Three fingers work this lever in the pistol grip of a litter grabber, pressing with up to 50 N at 45 mm below its 4 mm pivot pin; in a swing of 38° it must draw a 1 mm wire rope by 15 mm. With the pin as origin, x rearward and y up, the rope comes down off a pulley of 7 mm pitch radius at (-33.5, 3.3), held in a fixed block 8.4 mm wide, and ends in a bought steel clamp, a 5 × 10 mm cylinder with a cross hole, which has to swivel as the rope's angle changes. The handle gives it a slot 12.4 mm wide from x = -45 to 23 and two pivot bosses 7.4 mm apart; rain and grit get in, and the yearly need is 200,000.

Drawing 15 mm in 38°, or 0.66 rad, takes a mean lever of 23 mm, so the clamp sits 23.5 mm ahead of the pin. The rope then pulls with 50 × 45 / 23 = 98 N. Glass-filled nylon is stiff enough for this in a moulded lever.

The front arm is a channel, open on top, that straddles the pulley block with 0.2 to 0.4 mm to spare on each side. Its cheeks are about 1.4 mm thick there and 3.3 mm at the clamp, where the rope's force comes in. The clamp goes into a 5.2 mm cross bore up to a lip, and the rope's tail, standing in a slot in the floor, keeps it from coming back out.

The finger blade reaches 73 mm below the pin, for three fingers. It is 11 mm wide and cored from both sides to a 2.4 mm web, which keeps the moulding free of thick places. The hub is 7 mm wide between the bosses.

CAD program (CadQuery, mm):

```python
"""Trigger."""

import math
import cadquery as cq

DRAFT, SHUT_OFF = 1, 3  # degrees: on walls, and where a mould's halves shut on each other
WALL, PLAY = 2, 0.2
ROUND_OVER = [(1 - (1 - k / 14) ** 2, (k / 14) ** 3) for k in range(15)]  # an edge: share of the height, share of the way from rim to flat side
PIVOT_PIN_D = 4
CLAMP_D = 5
TRIGGER_AT = (63, -6)
PULLEY_X = 29.5
BLOCK_HALF = 4.2
ARM_L, ARM_Y, ARM_H, ARM_HALF, ARM_CORNER = 43.5, -4.8, 13.8, 6, 2
CHEEK_X, CHEEK_Y, CHEEK_T, ARM_END_T, ARM_LEAD = -27.5, 4.5, 3.3, 1.6, 0.6
HUB_R, HUB_HALF, HUB_RECESS_R, HUB_CORE_W = 4.8, 3.5, 5.3, 2.8
CLAMP_AT, CLAMP_LIP, CLAMP_WINDOW_D, NOTCH_X, NOTCH = (-23.5, 0), 0.9, 3.2, -26, (2, 1.8)
PULLEY_WINDOW, TAIL_WINDOW = (10.8, 4.8), (7, 1.6)  # in the arm's floor; the rope's tail keeps the clamp in place
BLADE_EDGE = [(-12, -3.5, -11, -2.5), (-4, -9.5, -2.5, -8.5), (-2, -19.5, 0, -19.5), (-5.5, -35.5, -3.5, -36), (-9.5, -52, -7.5, -52), (-12.5, -63.5, -10.7, -63),
              (-14.5, -70, -12.5, -68), (-13.5, -73.5, -12.2, -69.5), (-10.5, -71.5, -11.4, -68.5), (-7.3, -63, -8.6, -62.5), (-3.2, -52, -4.2, -51.5),
              (2, -37.5, 1, -37), (6.5, -21.5, 5.5, -21.5), (7, -9.5, 6, -9.5), (3.5, 0, 2.5, -1)]  # between root and tip
BLADE_POCKET = [(-4.2, -5.2), (-4.6, -6.2), (-1.8, -9), (0.6, -13), (0.4, -21), (-3.3, -36), (-7.2, -52), (-9.9, -61), (-8.7, -61), (-5.5, -52), (-0.2, -37), (4.3, -21), (4.8, -10), (3.8, -7), (-1, -6.6)]
BLADE_HALF, BLADE_WEB = 5.5, 2.4
PIVOT_HOLE_D = PIVOT_PIN_D + PLAY
LEAN = math.tan(math.radians(DRAFT))


def half_body(rows, half):
    """A flowing solid on Z = 0, from its rim up to its flat side. The rows are a spline, counter-clockwise; a line closes it."""
    rim = [cq.Vector(*row[:2]) for row in rows]
    flat = [cq.Vector(*row[2:]) for row in rows]
    ways = [(b - a).normalized() for a, b in zip(rim[-1:] + rim, rim + rim[:1])]
    inward = [cq.Vector(0, 0, 1).cross(a + b) * (1 / (1 + a.dot(b))) for a, b in zip(ways, ways[1:])]
    knots = [0.0]
    for a, b in zip(rim, rim[1:]):
        knots.append(knots[-1] + (b - a).Length ** 0.5)
    sections = []
    for rise, share in ROUND_OVER:
        up = cq.Vector(0, 0, rise * half)
        points = [r * (1 - share) + f * share + n * (rise * half * LEAN) + up for r, f, n in zip(rim, flat, inward)]
        sections.append(cq.Wire.assembleEdges([
            cq.Edge.makeSpline(points, parameters=knots),
            cq.Edge.makeLine(points[-1], points[0]),
        ]))
    return cq.Solid.makeLoft(sections)


def hole(d, z0, z1, at=(0, 0)):
    """A plain hole from z0 up to z1."""
    return cq.Workplane("XY", origin=(at[0], at[1], z0)).circle(d / 2).extrude(z1 - z0)


def trigger_channel():
    """The arm is open on top: the pulley block lies between its cheeks, which are thicker behind it, at the rope clamp."""
    channel = cq.Workplane("XZ")
    for end, width in (
        (CHEEK_X, 2 * (BLOCK_HALF + 2 * PLAY)),
        (-HUB_RECESS_R - WALL, 2 * (ARM_HALF - CHEEK_T)),
        (-PIVOT_HOLE_D / 2 - WALL, HUB_CORE_W),
    ):
        channel = channel.union(
            cq.Workplane("XZ", origin=(ARM_END_T - ARM_L, ARM_Y + ARM_H, 0))
            .rect(ARM_L - ARM_END_T + end, width, centered=(False, True))
            .extrude(ARM_H - WALL, taper=DRAFT)
        )
    for x, window in ((PULLEY_X - TRIGGER_AT[0], PULLEY_WINDOW), (CLAMP_AT[0], TAIL_WINDOW)):
        channel = channel.union(
            cq.Workplane("XZ", origin=(x, ARM_Y + WALL, 0)).rect(*window).extrude(WALL, taper=SHUT_OFF)
        )
    return channel


def make_trigger():
    """A bell crank: as the fingers draw the blade back, the arm swings down out of the barrel and draws the rope over the pulley."""
    top = ARM_Y + ARM_H
    arm = (
        cq.Sketch()
        .polygon([(-ARM_L, ARM_Y), (HUB_R, ARM_Y), (HUB_R, CHEEK_Y), (CHEEK_X, CHEEK_Y), (ARM_CORNER - ARM_L, top), (-ARM_L, top - ARM_CORNER), (-ARM_L, ARM_Y)])
        .vertices(">X")
        .fillet(HUB_R - 0.6)
        .reset()
        .push([(NOTCH_X, ARM_Y)])
        .rect(*NOTCH, mode="s")
        .reset()
    )
    trigger = (
        cq.Workplane("XY")
        .placeSketch(arm)
        .extrude(ARM_HALF, taper=DRAFT)
        .edges(">Z")
        .edges(">Y[-2]")
        .chamfer(ARM_LEAD)  # leads the arm back into the barrel
        .union(cq.Workplane(obj=half_body(BLADE_EDGE, BLADE_HALF)))
    )
    depth = ARM_HALF - BLADE_WEB / 2
    pocket = (  # cored out from both sides
        cq.Workplane("XY", origin=(0, 0, BLADE_WEB / 2))
        .polyline(BLADE_POCKET)
        .close()
        .offset2D(-depth * LEAN, "intersection")
        .workplane(offset=depth)
        .polyline(BLADE_POCKET)
        .close()
        .loft()
    )
    recess = (  # room for the shells' bosses
        cq.Workplane("XY", origin=(0, 0, HUB_HALF))
        .moveTo(-HUB_RECESS_R, 0)
        .threePointArc((0, -HUB_RECESS_R), (HUB_RECESS_R, 0))
        .lineTo(HUB_RECESS_R, ARM_H)
        .lineTo(-HUB_RECESS_R, ARM_H)
        .close()
        .extrude(ARM_HALF)
    )
    return (
        trigger.cut(pocket)
        .cut(recess)
        .mirror("XY", union=True)
        .cut(trigger_channel())
        .cut(hole(PIVOT_HOLE_D, -ARM_HALF, ARM_HALF))
        # the rope clamp goes in from the right, up to a lip, and swivels with the rope
        .cut(hole(CLAMP_D + PLAY, -ARM_HALF, ARM_HALF - CLAMP_LIP, CLAMP_AT))
        .cut(hole(CLAMP_WINDOW_D, 0, ARM_HALF, CLAMP_AT))
    )


result = make_trigger()
```
